Your part is the moving half of a robot's wrist. Origin at the wrist centre: it bends about y, and the tool turns about x. In mm:
- Tool reducer: face x 158, spigot 126, eight M8 on 143.
- Yoke: face y 86, M16 at x 110 and 138, z ±56; 12 mm dowels at x 124, z ±28; between them, at z 0, an M14 x 1.5 grease plug, reached through the yoke.
- Support bearing on y: 90 x 13, y −66 to −79, its outer ring floating; seal 85 x 7, y −58 to −65.
- Cross-shaft bearing at x 110: 55 x 19, y −36 to −55, put in from the −y side against an inner shoulder that must pass a 49.5 mm gear.
- Idler pin: 16 mm, at x 55, z 41.7.
- Spur gears, y −81 to −95: 62 across at x 0 and x 110, 84 at the idler. A flat cover closes them at y −102.

The wrist barrel, up to 140 across, lies within y −50 to 54, and its 102 mm neck swings ±125°. Between barrel and yoke stands the bending reducer, 186 across at y 66 to 86. Bending torque peaks at 2,400 N m. Grease inside, coolant mist outside. 2,000 a year.

Several steel bearings and a gear train must stay in line here, so I choose ductile iron. In aluminium the 90 mm bore would grow some 0.04 mm more than the bearing over 50 °C; iron grows almost as steel does. It is also tough enough for the M16 threads, 30 mm long, that take the yoke.

It is sand-cast with cores. A shallow case on the −y side holds the three spur gears, about 4 mm clear of the idler's teeth and wider round the other two, with a rim about 11 mm thick that takes six M5 cover screws. A drum on the x axis holds the bevel gears and ends in the reducer's seat. A flat pad at y 86 meets the yoke and leaves the neck free to swing.

The cross-shaft bearing stands on a 50 mm shoulder, which lets the gear through, and a circlip groove keeps it there. The support bearing's bore runs 1 mm deeper than the ring, so nothing clamps it and it can float. The dowel holes are reamed together with the yoke, and the two stay a pair.

The model, in CadQuery:

```python
"""J6 housing."""

import math
import cadquery as cq

FLANGE_DISTANCE = 215


def polar(r, angle):
    return r * math.cos(math.radians(angle)), r * math.sin(math.radians(angle))


def corners(w, h, x=0, y=0):
    return [(x + i * w / 2, y + j * h / 2) for i, j in ((-1, -1), (1, -1), (1, 1), (-1, 1))]


PITCH = {5: 0.8, 8: 1.25, 14: 1.5, 16: 2}
DOWEL = (12, 35, 2.5)
STOCK = 3
DRAFT = 2
LEAD_IN = 0.5
EDGE_BREAK = 0.5

J5_RIM = (16, 36)
J6_BODY, J6_FLANGE, J6_RIM = 126, 160, (18, 42)
J6_CASE_SCREW = 8
SPIGOT = 14  # length of a case's centring spigot
BARREL_HALF = 50
CHEEK_CORE = 72
SPUR_MODULE, CROSS_PINION, CROSS_IDLER, CROSS_X = 2, 29, 40, 110  # two small pinions and an idler run at 6.1 m/s at most
IDLER_DISTANCE = SPUR_MODULE * (CROSS_PINION + CROSS_IDLER) / 2
IDLER_ANGLE = math.degrees(math.acos(CROSS_X / 2 / IDLER_DISTANCE))
IDLER = polar(IDLER_DISTANCE, IDLER_ANGLE)
CASE_INNER = -56
CASE_FLOOR = -78
CASE_RIM = -102
CASE_WALL = 11
CASE_OUTLINE = [(0, 0, 76), (CROSS_X, 0, 54), (*IDLER, 57)]
YOKE_FACE = BARREL_HALF + J5_RIM[1]
FLANGE_THICK = 15
J6_SEAT = FLANGE_DISTANCE - FLANGE_THICK - J6_RIM[1]
CROSS_BEARING = (30, 55, 19)
HAND_BEARING = (65, 90, 13)
HAND_SEAL = (70, 85, 7)
CROSS_SEAT = 36
CROSS_SHOULDER = 50
IDLER_SEAT = 77
HAND_SEAL_SEAT = 58
SHIM = 0.5  # each mitre gear stands on a DIN 988 shim, picked at assembly to set its cone distance
CROSS_CLIP = CROSS_SEAT + CROSS_BEARING[2] + SHIM  # another, under the circlip, holds each cross bearing against its shoulder
YOKE_X = 124
COVER_SCREWS = [(x + u, y + v) for (x, y, r), angles in zip(CASE_OUTLINE, ((135, 205, 280), (-75, 50), (95,))) for u, v in (polar(r - CASE_WALL / 2, a) for a in angles)]


def turned_over(circles):
    """An outline as seen from its other side."""
    return [(y, x, r) for x, y, r in circles[::-1]]


def outline(at, circles, inset=0):
    """A band laid anticlockwise round circles (x, y, r)."""
    circles = [(x, y, r - inset) for x, y, r in circles]
    spans = []
    for (ax, ay, ra), (bx, by, rb) in zip(circles, circles[1:] + circles[:1]):
        length = math.hypot(bx - ax, by - ay)
        angle = math.atan2(by - ay, bx - ax) - math.acos((ra - rb) / length)
        u, v = math.cos(angle), math.sin(angle)
        spans.append(((ax + u * ra, ay + v * ra), (bx + u * rb, by + v * rb)))
    at = at.moveTo(*spans[0][0])
    for (_, b), (c, _) in zip(spans, spans[1:] + spans[:1]):
        at = at.lineTo(*b).tangentArcPoint(c, relative=False)
    return at.close()


def box_outline(w, h, r):
    return [(u, v, r) for u, v in corners(w - 2 * r, h - 2 * r)]


def spun(at, points):
    """Solids of revolution about z, from corners (r, z), at each point of a workplane."""
    tool = cq.Workplane("XZ").polyline(points).close().revolve(360, (0, 0, 0), (0, 1, 0)).val()
    return at.eachpoint(lambda loc: tool.moved(loc), True)


def bore(at, d, depth):
    """A bore below the workplane, with a lead-in at its mouth."""
    r, c = d / 2, LEAD_IN
    return spun(at, [(0, -depth), (r, -depth), (r, -c), (r + c, 0), (0, 0)])


def drilled(at, d, depth, thread=0):
    """Holes below the workplane, with the drill's point; thread: length of thread."""
    r = d / 2
    core = r - PITCH[d] / 2 if thread else r
    wall = [(r, 0), (r, -thread), (core, -thread)] if thread else [(r, 0)]
    return spun(at, [(0, 0), *wall, (core, -depth), (0, -depth - core * math.tan(math.radians(20)))])


def tapped(at, size, length):
    return drilled(at, size, length + 3 * PITCH[size], length)


# the casting
case = (
    outline(cq.Workplane("ZX", origin=(0, CASE_RIM - STOCK, 0)), turned_over(CASE_OUTLINE))
    .extrude(CASE_INNER - CASE_RIM + STOCK, taper=DRAFT)
    .faces(">Y").edges().fillet(10)
)
cross = (
    cq.Workplane("ZX", origin=(CROSS_X, CASE_INNER - 12, 0))
    .circle(38).extrude(110, taper=1)
    .faces(">Y").edges().fillet(10)
)
flange_r = J6_FLANGE / 2 + 1
flange = (
    cq.Workplane("XY")
    .polyline([(CROSS_X + 2, 0), (CROSS_X + 2, 40), (130, flange_r), (J6_SEAT + STOCK, flange_r), (J6_SEAT + STOCK, 0)])
    .close()
    .revolve(360, (0, 0, 0), (1, 0, 0))
    .edges(cq.selectors.NearestToPointSelector((130, 0, 0))).fillet(8)
)
neck = outline(cq.Workplane("ZX", origin=(YOKE_X + 1, 10, 0)), box_outline(96, 54, 18)).extrude(40, taper=1)
# the yoke's pad; the wrist's neck swings under its wings
pad = (
    outline(cq.Workplane("XZ", origin=(YOKE_X, YOKE_FACE + STOCK, 0)), box_outline(58, 144, 15))
    .extrude(48, taper=0.5)
    .faces("<Y").edges().fillet(6)
)
body = case.union(cross).union(flange).union(neck).union(pad)

# the spur gears' case and the bevel gears' room
spur_room = (
    outline(cq.Workplane("ZX", origin=(0, CASE_RIM - 20, 0)), turned_over(CASE_OUTLINE), CASE_WALL - 0.5)
    .extrude(CASE_FLOOR - CASE_RIM + 20, taper=1)
    .faces(">Y").edges().fillet(2)
)
bevel_room = (
    cq.Workplane("XZ", origin=(CROSS_X, 32, 0))
    .circle(30).extrude(65, taper=0.5)
    .faces("<Y").edges().fillet(4)
    .union(cq.Workplane("YZ", origin=(CROSS_X + 8, 0, 0)).circle(62 / 2).extrude(J6_SEAT - CROSS_X - 8))
)
body = body.cut(spur_room).cut(bevel_room)

# the case's rim and its cover's screws
body = body.cut(cq.Workplane("XZ", origin=(44, CASE_RIM, 11)).rect(250, 184).extrude(4))
body = body.cut(tapped(cq.Workplane("XZ", origin=(0, CASE_RIM, 0)).pushPoints(COVER_SCREWS), 5, 12))

# the idler's seat and pin
idler_at = cq.Workplane("XZ", origin=(IDLER[0], -IDLER_SEAT, IDLER[1]))
body = body.cut(idler_at.circle(40 / 2).extrude(4))
body = body.cut(drilled(idler_at, 16, 14))

# the hand's bearing and seal
seal_top = HAND_SEAL_SEAT + HAND_SEAL[2]
body = body.cut(bore(cq.Workplane("XZ", origin=(0, CASE_FLOOR, 0)), HAND_BEARING[1], -CASE_FLOOR - seal_top))
body = body.cut(bore(cq.Workplane("XZ", origin=(0, -seal_top, 0)), HAND_SEAL[1], HAND_SEAL[2]))
body = body.cut(cq.Workplane("XZ", origin=(0, CASE_INNER + 1, 0)).circle(CHEEK_CORE / 2 + STOCK).extrude(3))

# the cross shaft's bearing, with its shoulder and circlip groove
cross_at = cq.Workplane("XZ", origin=(CROSS_X, CASE_FLOOR, 0))
body = body.cut(cross_at.circle(CROSS_SHOULDER / 2).extrude(CASE_FLOOR + 31))
body = body.cut(bore(cross_at, CROSS_BEARING[1], -CASE_FLOOR - CROSS_SEAT))
body = body.cut(
    cq.Workplane("XZ", origin=(CROSS_X, 0.15 - CROSS_CLIP, 0)).circle((CROSS_BEARING[1] + 3) / 2).extrude(2.15)
)

# the face, register and tapped holes that take the reducer's case
j6_at = cq.Workplane("YZ", origin=(J6_SEAT, 0, 0))
j6_face = J6_FLANGE + 6
body = body.cut(j6_at.circle(j6_face / 2).extrude(7))
body = body.cut(bore(j6_at, J6_BODY, SPIGOT + 3))
body = body.cut(tapped(j6_at.polarArray(143 / 2, 22.5, 360, 8), J6_CASE_SCREW, 2 * J6_CASE_SCREW + 2))

# the yoke's face, screws and dowels
yoke_at = cq.Workplane("ZX", origin=(YOKE_X, YOKE_FACE, 0))
body = body.cut(yoke_at.rect(150, 62).extrude(4))
body = body.cut(drilled(yoke_at.rarray(112, 28, 2, 2), 16, 34, 30))  # the friction of four M16 holds 3,800 N m
body = body.cut(drilled(yoke_at.pushPoints([(-28, 0), (28, 0)]), DOWEL[0], 24))

# the grease plug
plug_at = cq.Workplane("ZX", origin=(YOKE_X, YOKE_FACE - 1, 0))
body = body.cut(plug_at.circle(18 / 2).extrude(5))
body = body.cut(drilled(plug_at, 14, 58, 13))

# the outer edges of the two machined rims, but for those from which a wall rises
edges = body.faces("<Y").val().outerWire().Edges()
for face in body.faces("+X").filter(lambda f: abs(f.Center().x - J6_SEAT) < 1e-3).vals():
    edges += [
        e for e in face.outerWire().Edges()
        if not (e.geomType() == "CIRCLE" and abs(e.radius() - j6_face / 2) < 1e-3)
    ]
result = body.newObject(edges).chamfer(EDGE_BREAK)
```
